- Links an air cylinder to the cross beam of a pallet lift. The cylinder hangs above and pulls the beam up; two such links share the beam.
- Above: the cylinder's tool plate, 238 x 114 mm, with four M8 threads 15 mm deep. From the cylinder's axis they stand at x = ±43 and y = ±48.
- Below: a steel box beam, 60 mm wide, running along x and centred on the axis.
- The cylinder must come off for service with the beam in place, using a hexagon key from below.
- Largest pull: 3.8 kN, if the beam jams.
- Dry hall, 24 pieces a year.

The threads stand wider than the beam, so the link is a flange: a square plate welded on the beam, with its screws outside it. I cut it by laser from 12 mm S235 and paint it with the beam.

At 130 x 130 mm it leaves 17 mm from each screw's centre to the edge in y. The four holes are 9 mm. An M8 cap head has a 6.5 mm radius, so at y = 48 it clears the beam's side by 11.5 mm, enough for the weld and the key.

The screws pull 18 mm outside the beam. If the lift jams, two of them carry 1.9 kN: 34 N m on 130 x 12² / 6 = 3,120 mm³, or 11 MPa. The plate is therefore stiff as well as strong, and the tool plate stays flat on it.

The part in build123d (millimetres):

```python
"""Yoke pad."""

from build123d import *

def grid(xs, ys, *more):
    return [(x, y, *more) for x in xs for y in ys]


def both(size):
    return (-size, size)


CLEAR = {5: 5.5, 6: 6.6, 8: 9, 10: 11, 12: 14, 16: 18}
CYLINDERS = {40: (120, 54, 16), 50: (148, 64, 20), 63: (162, 78, 25), 100: (240, 116, 36)}
MOUNT_T = 12
DISPENSER_LIFT = (100, 320, (170, 260))


def cut_plate(outline, t, holes=(), corner=0, slots=(), windows=(), sunk=()):
    """Plate about z = 0. Holes: x, y, d. Slots: x, y, length, width, angle. Windows: x, y, w, h. Sunk: x, y, screw."""
    with BuildPart() as part:
        with BuildSketch() as flat:
            Polygon(*outline, align=None)
            if corner:
                fillet(flat.vertices(), corner)
            for x, y, d in holes:
                with Locations((x, y)):
                    Circle(d / 2, mode=Mode.SUBTRACT)
            for x, y, length, width, angle in slots:
                with Locations((x, y)):
                    SlotOverall(length, width, rotation=angle, mode=Mode.SUBTRACT)
            for w, h in sorted({window[2:] for window in windows}):
                with Locations(*[window[:2] for window in windows if window[2:] == (w, h)]):
                    RectangleRounded(w, h, min(w, h, 120) / 6, mode=Mode.SUBTRACT)
        extrude(amount=t / 2, both=True, dir=(0, 0, 1))
        for x, y, screw in sunk:
            with Locations((x, y, t / 2)):
                CounterSinkHole(CLEAR[screw] / 2, 1.12 * screw, t, 90)  # ISO 10642
    return part.part


def corners(x0, x1, y0, y1):
    return [(x0, y0), (x1, y0), (x1, y1), (x0, y1)]


def plate(size, holes=(), corner=3, **cuts):
    w, h, t = size
    return cut_plate(corners(-w / 2, w / 2, -h / 2, h / 2), t, holes, corner, **cuts)


def tool_holes(use):
    width, depth, _ = CYLINDERS[use[0]]
    return grid(both(round(0.18 * width)), both(depth / 2 - 10))


result = plate((130, 130, MOUNT_T), [(x, y, CLEAR[8]) for x, y in tool_holes(DISPENSER_LIFT)])
```
